Each of the four jaws on our toy's grab ends in a gripping pad, and the pads are yours. They should lie flat on whatever is held, from 20 to 45 mm across, though the jaw's angle changes by 30° as it closes.

The origin is the pad's pin, with the grab's centre toward minus x. The jaw's tip is a tongue 3.8 mm thick, rounded to 2.4 mm radius about the pin, and comes in from plus x. Behind it the jaw's body is 7 mm thick; with the grab fully open and the pad upright, its nearest corner stands 1.7 mm behind the pin and 5.1 mm above it (plus y), and the pad must clear it. The pin is 2.4 mm in diameter and 7.4 mm long; it is fixed in the tongue, and the pad must rock on it. With the grab fully closed, the pin stands 10.9 mm from the centre line, and the four pads must not touch. Usually each presses with 0.5 to 2 N, at worst 9 N. The load is held by friction alone, 50 g between the four. That makes 200,000 pads a year.

Friction carries the load, so the pad is a soft TPE all through, moulded in one shot with no glued facing.

It is 17 mm high and 7.4 mm wide, and its flat gripping face lies 4.2 mm in front of the pin. With the grab closed, opposite faces are then still about 13 mm apart, and at 7.4 mm wide the neighbours at right angles don't meet. The edges are rounded by 0.6 mm.

A slot 4.1 mm wide takes the tongue with 0.15 mm on each side. It opens wider toward the jaw, so the pad can rock as the jaw swings. The pad's back slopes away toward both ends, and clears the jaw's body by 0.5 mm with the grab fully open. In front of the slot 1.5 mm of material remains behind the face. The hole is 2.65 mm, loose on the pin, and the two side walls carry it. A single slide in the mould makes the slot.

CAD program (FreeCAD, mm):

```python
"""Jaw pad. About its pin; it rocks to lie flat on what it grips."""

import math
import FreeCAD as App
import Part
from FreeCAD import Vector

FINE = 0.6                                  # draft of the pad's outline, in degrees
PLAY = 0.25                                 # running fits, on the diameter
GRAB_PIN = 2.4
FORK_HALF = 3.7
TONGUE_HALF = 1.9


def corners(points, z=0, inset=0):
    """A wire at height z through rounded corners (x, y, radius), counterclockwise, drawn for a given inset."""
    bends = []
    for before, here, after in zip(points[-1:] + points[:-1], points, points[1:] + points[:1]):
        p = Vector(here[0], here[1], z)
        a = (p - Vector(before[0], before[1], z)).normalize()
        b = (Vector(after[0], after[1], z) - p).normalize()
        turn = math.atan2(a.cross(b).z, a.dot(b))
        p += Vector(-a.y - b.y, a.x + b.x, 0) * (inset / (1 + a.dot(b)))
        r = here[2] - inset
        leg = r * math.tan(turn / 2)
        middle = p + (b - a).normalize() * (r / math.cos(turn / 2) - r)
        bends.append((p - a * leg, middle, p + b * leg))
    edges = []
    for (a, middle, b), after in zip(bends, bends[1:] + bends[:1]):
        edges.append(Part.Arc(a, middle, b).toShape())
        edges.append(Part.makeLine(b, after[0]))
    return Part.Wire(edges)


def pad(points, z1, draft=FINE, edge=0.6):
    """A solid from z = 0 to z1. It narrows toward z1 by the draft; its edge there is rounded."""
    inset = math.tan(math.radians(draft)) * abs(z1)
    solid = Part.makeLoft([corners(points), corners(points, z1, inset)], True, True)
    rim = [e for e in solid.Edges if abs(e.CenterOfMass.z - z1) < 0.001]
    return solid.makeFillet(edge, rim)


outline = [(-4.2, -8.5, 1.6), (0.2, -8.5, 1.6), (2.6, 0, 5), (0.2, 8.5, 1.6), (-4.2, 8.5, 1.6)]
shoe = pad(outline, FORK_HALF).fuse(pad(outline, -FORK_HALF)).removeSplitter()

half = TONGUE_HALF + 0.15
slot = Part.Face(Part.makePolygon([
    Vector(-2.7, -3.4, -half),
    Vector(4, -5.4, -half),
    Vector(4, 5.4, -half),
    Vector(-2.7, 3.4, -half),
    Vector(-2.7, -3.4, -half),
])).extrude(Vector(0, 0, 2 * half))
shoe = shoe.cut(slot)

shoe = shoe.cut(Part.makeCylinder((GRAB_PIN + PLAY) / 2, 10, Vector(0, 0, -5)))

result = shoe.removeSplitter()
Part.show(result)
```
